Each end housing is closed on top by a flat 2 mm lid of about 6 kg, which comes off whenever the machine is slung. Please design what the lid is screwed to, one at each end of the housing. The housing's two long walls, 6 and 4 mm thick, are 191 mm apart. Taking the housing's middle as datum, the screws are two stainless M8 × 16 at each end, 880 mm along it and 50 mm to either side of its centreline. The end wall's inner face is at 936 mm. The lid rests level with the housing's upper edge. Lids are removed many times over the years in wet, ammonia-laden air, so the threads must last. 120 a year.

A 2 or 4 mm sheet edge holds too few turns of an M8 thread for repeated use. I therefore put a solid bar across the housing and tap it directly: 12 mm of stainless 304 gives more than nine turns. The screw reaches 14 mm below the lid, so it uses the full thread. Stainless screws can still seize in stainless threads, however many turns hold them. They must therefore get anti-seize paste each time the lid goes on, and no thread locker; the paste must be free of copper, which ammonia attacks.

The bar is 191 mm long and spans from wall to wall, with its top flush with the housing's edge. It is welded to both walls and so also ties them together at the open top. Its 80 mm width gives a good length of weld at each end and leaves 16 mm to the end wall.

It is a plain rectangle, laser cut, with two tapped holes 100 mm apart. The shape is symmetrical, so it fits either end of either housing.

The part in CadQuery (millimetres):

```python
"""Lid bar. The origin is the middle of its top face, 880 mm along from the housing's middle and level with the housing's upper edge; x runs across the housing, z up."""

import cadquery as cq

WALL_T = 4
PLATE_T = 6
HEAVY_T = 12
PLATE_X = 5474  # from the machine's middle to the near face of the housing's 6 mm wall
OUTER_X = 5675
INSIDE_X = PLATE_X + PLATE_T
LID_BAR_W = 80
LID_SCREWS_X = (-50, 50)

result = (
    cq.Workplane("XY")
    .rect(OUTER_X - WALL_T - INSIDE_X, LID_BAR_W)
    .pushPoints([(x, 0) for x in LID_SCREWS_X])
    .circle(8 / 2)
    .extrude(-HEAVY_T)
)
```
